A pallet shuttle cart's deck rises 40 mm above its frame, and this part closes the gap at each side so that no finger reaches the cams and chains. It hangs under the deck sheet, between end plates 944 mm apart, and four ribs from a deck beam meet its inner face.

Heights are from the sheet's underside with the deck raised. The frame's side plate has its top edge 72 mm down, and its bolt heads stand 8.8 mm proud. The opening to the plate may be 12 mm at most, and the wheels begin 24 mm outside the plate. Two 35 mm axles cross 350 mm either side of the middle, 102 mm down; when the deck is lowered they come to 62 mm down. Separate covers, 80 mm wide and 3 mm thick, close the plate around them and rise above it, to 44 mm down. The rail lies 162 mm down. Yearly need: 600, for dry indoor use.

The part has to cover a moving gap and stay thin, because it runs between bolt heads and wheels. It is a flat strip of 3 mm S355, laser-cut and welded to the sheet, end plates and ribs, so it also stiffens the deck's edge.

Its inner face runs 11 mm from the side plate. That keeps the opening under 12 mm and still clears the bolt heads by 2.2 mm. Outside, 10 mm remains to the wheels.

A height of 78 mm keeps 6 mm of overlap with the side plate when the deck is fully up. When it is down, the lower edge is still 44 mm above the rail.

The axles would hit the strip as it descends, so two notches, 43 mm wide with round tops, open downward at ±350 mm. They leave 4 mm around the axle at the lowest position. With the deck up, their tops stand 31.5 mm above the side plate's edge, but the covers behind them leave only the top 3.5 mm open.

CAD program (CadQuery, mm):

```python
"""Deck curtain. Stiffens the deck's edge and keeps fingers from the cams and chains. It hangs from z = 0, and its notches clear the axles."""

import cadquery as cq

DECK_Z = 165
DECK_Y = 475
DECK_T = 3
SKIN_Y = DECK_Y - DECK_T
CURTAIN_H = 78
CURTAIN_NOTCH = 43
WHEEL_D = 120
AXLE_Y = 350
AXLE_Z = WHEEL_D / 2
THROW = 20
BOTH = (1, -1)

notches = (
    cq.Workplane("YZ")
    .pushPoints([(s * AXLE_Y, AXLE_Z + THROW - DECK_Z + DECK_T) for s in BOTH])
    .slot2D(2 * THROW + CURTAIN_NOTCH, CURTAIN_NOTCH, 90)
    .extrude(DECK_T)
)

curtain = (
    cq.Workplane("YZ")
    .center(0, -CURTAIN_H / 2)
    .rect(2 * SKIN_Y, CURTAIN_H)
    .extrude(DECK_T)
    .cut(notches)
)

result = curtain
```
